Below each motor of a quadcopter hangs an open cage, and this is its lower plate. From the motor axis, four M3 posts stand at 44 mm radius, at 150°, 210°, 262° and 330°. At 54°, two more M3 spacers lie 52 mm out and 33 mm apart; they tie the plate to the boom. A speed controller, 48 x 30 mm, rests on top with its centre at y = -4 mm and M3 threads 36 mm apart along x. It must be cooled from below. A 5 mm lamp points down at x = 13, y = -32. Full thrust of 49 N, acting 52 mm from the boom's spacers, can load the plate with about 80 N in its own plane. Corners come in mirrored pairs. The yearly need is 400.

A flat plate can be turned over, so one drawing serves both hands of corner. That rules out bends and countersinks. A through thread would work either way up, but the spacers and the controller bring their own, so plain laser-cut holes will do.

The 80 N acts in the plate's plane, where 1.5 mm of 6061-T6 is ample, and the controller is light. The sheet is tumbled after cutting and left bare.

The outline is an 84 mm disc. Arms 9 mm wide reach out to the four posts, and a 34 x 44 mm pad spreads the boom's two screws. All M3 holes are 3.4 mm. The lamp has a 5.2 mm hole, which lets its body through while its rim stays above; it has 0.2 mm of play there, so it is glued in.

For cooling, a 22 mm opening lies right under the controller, with four of 14 mm around it. They also save mass. Two ears on the x axis carry a further 3.4 mm hole each.

The part in FreeCAD (millimetres):

```python
"""Cage floor."""

import math
import FreeCAD as App
import Part
from FreeCAD import Vector


def polar(radius, angle):
    return radius * math.cos(math.radians(angle)), radius * math.sin(math.radians(angle))


def swung(x, y, angle, x0=0.0):
    """The point x, y turned about the origin, then shifted by x0."""
    c, s = polar(1, angle)
    return x0 + x * c - y * s, x * s + y * c


def both(*points):
    """Each point and its twin across x = 0."""
    return [(side * x, *rest) for x, *rest in points for side in (1, -1)]


CLEAR = {2: 2.4, 3: 3.4, 4: 4.5}
LAMP_D = 5.2
CAGE_D = 84
FLOOR_T = 1.5
BLOCK_ANGLE, BLOCK_R, BLOCK = 54, 52, (32, 44)  # the boom's end between the plates
POST_D, POST_R, POST_ANGLES, SLEEVE_GAP = 6, 44, (150, 210, 262, 330), 33
EAR_R = 48
EAR_D = (14, 9)
BEACON_AT = (13, -32)
ESC_Y = -4
ESC_HOLES = 36
POSTS = [polar(POST_R, a) for a in POST_ANGLES]
SLEEVES = [swung(BLOCK_R, side * SLEEVE_GAP / 2, BLOCK_ANGLE) for side in (1, -1)]
Z_AXIS = Vector(0, 0, 1)


def disc(x, y, radius):
    return Part.makeCylinder(radius, FLOOR_T, Vector(x, y, -FLOOR_T / 2))


def slot(x1, x2, width):
    """A round-ended bar along x, with its end centres at x1 and x2."""
    r, z = width / 2, -FLOOR_T / 2
    a, b = Vector(x1, -r, z), Vector(x2, -r, z)
    c, d = Vector(x2, r, z), Vector(x1, r, z)
    wire = Part.Wire([
        Part.LineSegment(a, b).toShape(),
        Part.Arc(b, Vector(x2 + r, 0, z), c).toShape(),
        Part.LineSegment(c, d).toShape(),
        Part.Arc(d, Vector(x1 - r, 0, z), a).toShape(),
    ])
    return Part.Face(wire).extrude(Vector(0, 0, FLOOR_T))


def cage_plan(ear):
    # the post arms start well inside the round plate
    arms = [slot(POST_R / 2, POST_R, POST_D + 3).rotated(Vector(), Z_AXIS, a) for a in POST_ANGLES]
    length, width = BLOCK[0] + 2, BLOCK[1]
    block = Part.makeBox(length, width, FLOOR_T,
                         Vector(BLOCK_R - 8 - length / 2, -width / 2, -FLOOR_T / 2))
    corners = [e for e in block.Edges if abs(e.Length - FLOOR_T) < 1e-6]
    block = block.makeFillet(8, corners).rotated(Vector(), Z_AXIS, BLOCK_ANGLE)
    plate = disc(0, 0, CAGE_D / 2).multiFuse([*arms, slot(-EAR_R, EAR_R, ear), block])
    holes = [disc(x, y, CLEAR[3] / 2) for x, y in POSTS + SLEEVES]
    return plate.removeSplitter().cut(holes)


plan = cage_plan(EAR_D[1])
holes = [disc(x, y, CLEAR[3] / 2) for x, y in both((ESC_HOLES / 2, ESC_Y), (EAR_R, 0))]
holes.append(disc(*BEACON_AT, LAMP_D / 2))
holes.append(disc(0, ESC_Y, 11))
holes += [disc(x, y, 7) for x, y in [(-8, 25), (-12, -28), *both((31, 0))]]
floor = plan.cut(holes)

result = floor.removeSplitter()
Part.show(result)
```
